The bottom of a benchtop spectrophotometer carries its chassis and is what people lift. In mm: x from the middle, y from the front, z from the bench.
- Chassis: x ±180, y 55 to 494, underside at z 35.5, with a 17 mm hole round the drain at (-103, 115); fixed with 4.2 mm tapping screws at (-150, 95), (150, 85), (±160, 290), (-160, 465), (165, 465), (20, 205), (-70, 85), (-65, 275).
- Hood: rim at z 39, within x ±225, y 29 to 501. Its 4.2 mm screws, heads 8 mm, enter from below at (188, 85), (204, 468), (-204, 160), (-204, 468). The left pair locates it.
- Front panel: 9.2 mm holes drop over (0, 42) and (125, 42), at z 56.5 to 59.5.
- Front edge: between x ±175 the housing ends higher, at z 47.5, and reaches back to y 29. The gap under it must be closed.
- Rear panel: stands on the chassis; its bent foot, x ±175, reaches back to y 497.3 at z 39.
- Mains switch: snap-in, 19 x 6.6, facing right at (216.5, 105, 27).
- Drain: a 9 mm pipe ends at (-103, 115, 55); spills go on to the bench.
- Two hands carry 20 kg. Feet are 6 high.
- 3,000 a year.

Twenty kilograms is 20 x 9.81 / 2 = 98 N for each hand, so each side has a relief at least 110 mm long with its roof 25 mm above the bench.

At 3,000 a year a mould pays for one piece with this many fixings. PC-ABS V0 resists flame, which the mains switch calls for. The floor is 3 mm thick.

The rear panel's bent foot would touch the inside of a plain rear wall just below the rim, with no gap for the errors of sheet and moulding. So that wall is cut back 1 mm on its inside from z 36 up, over x ±178. The foot has 1 mm behind it, and 2.35 mm of wall is left.

Nine bosses rise to z 35.5 under the chassis. The hood's screws sit in wells round their 8 mm heads. On the left, a 4.5 mm hole at (-204, 160) and a slot at (-204, 468), 4.5 mm wide and 5.5 mm long along y, locate the hood. Two round holes, 308 mm apart, would allow only 4.5 - 4.2 = 0.3 mm of error in length, while two mouldings of that length can differ by about 0.6 mm; hole and slot allow 0.15 + 0.65 = 0.8 mm.

The right holes are 5.9 mm. Over the 408 mm between the sides the error can be 0.6 x 408 / 308 = 0.8 mm, and together with the 0.6 mm in length 1.0 mm askew. Holes of 5.2 mm would allow 0.15 + 0.5 = 0.65 mm; these allow 0.15 + 0.85 = 1.0 mm.

The heads must be free to move as far as their screws. The well of the round left hole narrows to 8.7 mm and gives a head (8.7 - 8) / 2 = 0.35 mm to each side. The other three narrow to 9.9 mm and give 0.95 mm; 2.1 mm of wall is left round them.

A standpipe rises to z 60, so the drain pipe ends 5 mm inside it. Its 11 mm bore leaves about 1.2 mm all round, so the two need not line up exactly. Two 8.4 mm pegs hold the front panel's foot. A lip rises to z 51.5 behind the housing's front edge and closes the gap under it.

The switch sits in a pocket of 36 x 14 mm. Its opening faces sideways and costs the mould one slide.

CAD program (CadQuery, mm):

```python
"""Base tray."""

import math
import cadquery as cq

HALF_W = 225
DEPTH = 501
WALL = 3
DRAFT = 0.6
RIGHT = 165
CHIN_Z = 47.5
TRAY_Z, RIM_Z, LIP_Y = 6, 39, 29
TRAY_TOP = [(-182, LIP_Y, 30), (182, LIP_Y, 40), (HALF_W, 53.5, 24), (HALF_W, DEPTH, 5), (-HALF_W, DEPTH, 5), (-HALF_W, 53.5, 24)]
TRAY_FOOT = [(-138, 67, 30), (172, 67, 80), (212, 74, 26), (212, 484, 6), (-212, 484, 6), (-212, 130, 24)]
RELIEF, RELIEF_Z = [(232, 178), (232, 354), (190, 322, 12), (190, 206, 12)], 25  # hand reliefs
ROCKER_AT, ROCKER_POCKET, ROCKER_CUT = (216.5, 105, 27), (36, 14), (19.2, 6.8)
BIG_PILOT = 3.4
BIG_BOSS = 8.4
CLOSE_HOLE, WIDE_HOLE, SLOT_L = 4.5, 5.9, 5.5  # the close hole and the slot, on the left, locate the hood
PILLARS = [(-150, 95), (150, 85), (-160, 290), (160, 290), (-160, 465), (165, 465), (20, 205), (-70, 85), (-65, 275)]
LUGS = {1: [(188, 85), (204, 468)], -1: [(-204, 160), (-204, 468)]}
LOCATOR, SLOT_AT = LUGS[-1]
TONGUES = [(0, 42), (125, 42)]
TONGUE_Z = 58
SHEET = 1.5
DECK = 37


def tan(angle):
    return math.tan(math.radians(angle))


CELL_X = -103
DRAIN = (CELL_X, 115)
STANDPIPE = (14, 11, 54)


def pegs(points, z, d, length, draft):
    """Round bosses or holes, up or down from z, that narrow along their way by the draft."""
    height = abs(length)
    cone = cq.Solid.makeCone(d / 2, d / 2 - height * tan(draft), height, dir=cq.Vector(0, 0, length))
    return cq.Workplane(obj=cq.Compound.makeCompound([cone.moved(cq.Location((x, y, z))) for x, y in points]))


def outline(corners, z, inset=0):
    """A wire at z through convex corners (u, v, radius) that run counter-clockwise."""
    points, runs = [cq.Vector(c[0], c[1], z) for c in corners], []
    for k, p in enumerate(points):
        a, b = (points[k - 1] - p).normalized(), (points[(k + 1) % len(points)] - p).normalized()
        half, middle = a.getAngle(b) / 2, (a + b).normalized()
        p = p + middle * (inset / math.sin(half))
        r = corners[k][2] - inset if len(corners[k]) > 2 else 0
        if r > 0:
            runs.append([p + a * (r / math.tan(half)), p + middle * (r / math.sin(half) - r), p + b * (r / math.tan(half))])
        else:
            runs.append([p])
    edges = []
    for k, run in enumerate(runs):
        edges.append(cq.Edge.makeLine(runs[k - 1][-1], run[0]))
        if len(run) > 1:
            edges.append(cq.Edge.makeThreePointArc(*run))
    return cq.Wire.assembleEdges(edges)


def oblong(w, h):
    return [(u * w / 2, v * h / 2) for u, v in ((-1, -1), (1, -1), (1, 1), (-1, 1))]


def blend(*wires):
    return cq.Solid.makeLoft(list(wires), True)


def prism(corners, location, length, draft, inset=0):
    """An extrusion from the location that narrows by the draft."""
    solid = blend(outline(corners, 0, inset), outline(corners, length, inset + abs(length) * tan(draft)))
    return cq.Workplane(obj=solid.moved(location))


def hull(inset):
    """The body of the tray, with a hand relief in each side and wells for the hood's screws."""
    relief = prism(RELIEF, cq.Location((0, 0, 0)), RELIEF_Z + inset, 6, -inset)
    body = (
        cq.Workplane(obj=blend(outline(TRAY_FOOT, TRAY_Z + inset, inset * 0.7), outline(TRAY_TOP, RIM_Z + inset, inset * 0.7)))
        .cut(relief)
        .cut(relief.mirror("YZ"))
        .cut(pegs([LOCATOR], 0, 10 + 1.8 * inset, RIM_Z - WALL + inset, 1))
        .cut(pegs(LUGS[1] + [SLOT_AT], 0, 11.2 + 1.4 * inset, RIM_Z - WALL + inset, 1))  # room for the heads to move
    )
    if inset:
        x, y, z = ROCKER_AT
        top = cq.Location((x + 15 - inset * 0.8, y, z + ROCKER_POCKET[1] / 2 + inset))
        body = body.cut(prism(oblong(30, ROCKER_POCKET[0] + 2 * inset + 2), top, -35, -1))
    return body


rocker_plane = cq.Plane(origin=ROCKER_AT, xDir=(0, 1, 0), normal=(1, 0, 0))
rocker_pocket = prism(oblong(*ROCKER_POCKET), cq.Location(rocker_plane), 15, -2)
tray = hull(0).cut(hull(WALL)).cut(rocker_pocket)

# the rear wall is 1 mm thinner behind the rear panel's foot
foot_room = prism(oblong(356, 20), cq.Location((0, DEPTH - 6, RIM_Z - 3)), 4, -DRAFT)
tray = tray.cut(hull(WALL).translate((0, 1, 0)).intersect(foot_room))

lip = [(182, RIM_Z - 0.5), (174.5, CHIN_Z - 0.7), (RIGHT, CHIN_Z - 0.7), (RIGHT - 1, CHIN_Z + 4)]
lip_face = cq.Workplane("XZ").polyline(lip + [(-x, z) for x, z in lip[::-1]]).close().extrude(-40)
tray = tray.union(prism(oblong(400, 2.6), cq.Location((0, LIP_Y + 2, RIM_Z - 1)), 15, 1).intersect(lip_face))

tray = tray.union(pegs(PILLARS, DECK - SHEET, BIG_BOSS, -(DECK - SHEET - TRAY_Z - 1), -DRAFT))

# pegs that hold the front panel's foot
surplus = cq.Workplane("XY").pushPoints(TONGUES).circle(6).extrude(RIM_Z).cut(hull(WALL / 2))
tray = (
    tray.union(pegs(TONGUES, TONGUE_Z + 5, BIG_BOSS, -40, -DRAFT).cut(surplus))
    .cut(pegs(TONGUES, TONGUE_Z + 5, BIG_PILOT, -30, 0.5))
    .cut(pegs(PILLARS, DECK - SHEET, BIG_PILOT, -25, 0.5))
)
for points, d in (([LOCATOR], CLOSE_HOLE), (LUGS[1], WIDE_HOLE)):
    tray = tray.cut(cq.Workplane("XY", origin=(0, 0, RIM_Z)).pushPoints(points).circle(d / 2).extrude(-4))
# the slot, along y, takes up the hood's error in length
tray = tray.cut(cq.Workplane("XY", origin=(0, 0, RIM_Z)).pushPoints([SLOT_AT]).slot2D(SLOT_L, CLOSE_HOLE, 90).extrude(-4))

outside, bore, high = STANDPIPE  # leads spills out under the instrument
tray = (
    tray.union(pegs([DRAIN], TRAY_Z + high, outside, -(high - 1), -0.5))
    .cut(pegs([DRAIN], TRAY_Z + high, bore, -high, 0.5))
    .cut(cq.Workplane(rocker_plane).rect(*ROCKER_CUT).extrude(-6))
)

result = tray
```
